Each handrail of a children's walker bends down at the front and ends in an open, sawn tube. Close that end so that no child can cut a finger on it or put one inside.

The tube is flat-oval, 50 x 25 mm with a 2 mm wall, powder coated outside, and its end is square and faces the floor 612 mm up. Nothing else comes near it. The rail's own loads stay in the tube; the plug only gets bumps from knees and furniture, and must not be pulled off by hand. It is wiped with disinfectant like the rest. We need 200 a year.

For 200 pieces a year a mould is hard to justify, so this is printed in PA12. As printed, its surface is rough and porous and holds dirt under a wipe, so the plugs are vapour smoothed. That leaves the spigot slick too, so it is roughened with abrasive paper before it is glued.

The head is 62 x 37 mm, which is 6 mm more than the tube on every side. It covers the sawn edge and its coating completely, and meets a knee before the steel does. It is 14 mm high, with an 8 mm radius on the outer edge and 4 mm on the edge toward the tube, which still leaves a flat seat for the tube's end.

A spigot goes 15 mm into the tube. It is 45 x 20 mm, or 0.5 mm a side less than the bore, and its end has a 1 mm chamfer to start it. With 0.1 mm a side it would be too tight: a print can come out 0.3 mm oversize, against 0.2 mm of play across, and the tube's wall tolerance and any coating in its mouth take more. The spigot is set in a gap-filling epoxy, and the plug is taped to the tube until that has cured, for the loose fit doesn't hold it up. The handrail's designer is asked to have any weld seam inside the tube's last 15 mm filed flush before coating.

The middle is hollow from the spigot's end, to save powder. That leaves a 4 mm floor in the head and walls of 2.5 mm in the spigot.

The part in OpenSCAD (millimetres):

```openscad
// Handrail plug.

$fn = 96;

OVAL_W = 50;  // flat-oval steel tube
OVAL_H = 25;
OVAL_WALL = 2;
PLUG_W = 62;
PLUG_H = 37;
PLUG_T = 14;
PLUG_SPIGOT = 15;
PLUG_GAP = 0.5;  // a side, between spigot and bore: for the spread of print and tube, and filled with epoxy

BOTTOM_FILLET = 8;
TOP_FILLET = 4;
SPIGOT_CHAMFER = 1;
eps = 0.01;

// A flat oval along y, with a round child as each of its ends.
module oval(wide, high) {
    hull()
        for (side = [-1, 1])
            translate([0, side * (high - wide) / 2, 0])
                children();
}

module head_end() {
    r = PLUG_H / 2;
    rotate_extrude()
        hull() {
            translate([0, -PLUG_T])
                square([1, PLUG_T]);
            // The lower half only: the whole circle is taller than the head.
            translate([r - BOTTOM_FILLET, BOTTOM_FILLET - PLUG_T])
                intersection() {
                    circle(BOTTOM_FILLET);
                    translate([-BOTTOM_FILLET, -BOTTOM_FILLET])
                        square([2 * BOTTOM_FILLET, BOTTOM_FILLET]);
                }
            translate([r - TOP_FILLET, -TOP_FILLET])
                circle(TOP_FILLET);
        }
}

module spigot_end(r) {
    translate([0, 0, -eps])
        cylinder(r = r, h = PLUG_SPIGOT - SPIGOT_CHAMFER + eps);
    translate([0, 0, PLUG_SPIGOT - SPIGOT_CHAMFER])
        cylinder(r1 = r, r2 = r - SPIGOT_CHAMFER, h = SPIGOT_CHAMFER);
}

module plug() {
    spigot_w = OVAL_W - 2 * (OVAL_WALL + PLUG_GAP);
    spigot_h = OVAL_H - 2 * (OVAL_WALL + PLUG_GAP);

    difference() {
        union() {
            oval(PLUG_H, PLUG_W)
                head_end();
            oval(spigot_h, spigot_w)
                spigot_end(spigot_h / 2);
        }
        translate([0, 0, 4 - PLUG_T])
            oval(OVAL_H - 10, OVAL_W - 10)
                cylinder(d = OVAL_H - 10, h = PLUG_SPIGOT + PLUG_T - 4 + eps);
    }
}

plug();
```
